Small driven wheels move a toy of up to 550 g over wood, tile and laminate. Each needs a tyre; there are four in a toy, so 800,000 a year.

- The rim is a plain drum, 17 mm across and 3.3 mm wide. A flange of 18.6 mm closes one side; the other is open.
- The shoe's sole is 9.5 mm below the wheel's axis and must clear the floor by at least 1 mm.
- The sole's opening leaves a radius of 11.5 mm round the axis.
- Friction on the floor should reach 0.7, since the toy steps by pulling its feet along.
- The tyre must not turn on the rim at 12 mN m, nor walk off the open side when the toy turns on the spot.
- It is fitted without adhesive.

Grip decides the material: a thermoplastic elastomer is soft enough to hold on smooth floors and can be injection moulded in large numbers. The friction of 0.7 remains to be tested on real floors.

The outer diameter is 22 mm as moulded. On the rim it grows to 22.4 mm, since the rubber keeps its volume: √(11² − 8.25² + 8.5²) = 11.2 mm in radius. That puts the sole 1.7 mm above the floor and leaves 0.3 mm to the opening. The bore is 16.5 mm on a 17 mm rim, a stretch of 3 percent. That tension holds the tyre without adhesive, both against turning and against the open side. Whether it is enough when the toy spins needs a test.

The tyre is 3.3 mm wide and fills the rim up to the flange. Both outer edges are rounded to 0.8 mm, so they scrub less in a turn. The section is a plain ring, alike from both sides, so it can't be fitted the wrong way round.

The part in CadQuery (millimetres):

```python
"""Tyre, as moulded. The z axis is the wheel's axis; z = 0 is the middle plane of the shoe, 11.3 mm from the tyre's flange side."""

import cadquery as cq

TYRE_D = 22
WHEEL_D = 17
TYRE_GRIP = 0.25
WHEEL_X = (10.6, 14.6)


def make_tyre():
    x0, x1, r = WHEEL_X[0] + 0.7, WHEEL_X[1], TYRE_D / 2
    return (
        cq.Workplane("XY", origin=(0, 0, x0))
        .circle(r)
        .circle(WHEEL_D / 2 - TYRE_GRIP)
        .extrude(x1 - x0)
        .edges(cq.selectors.RadiusNthSelector(-1))
        .fillet(0.8)
    )


result = make_tyre()
```
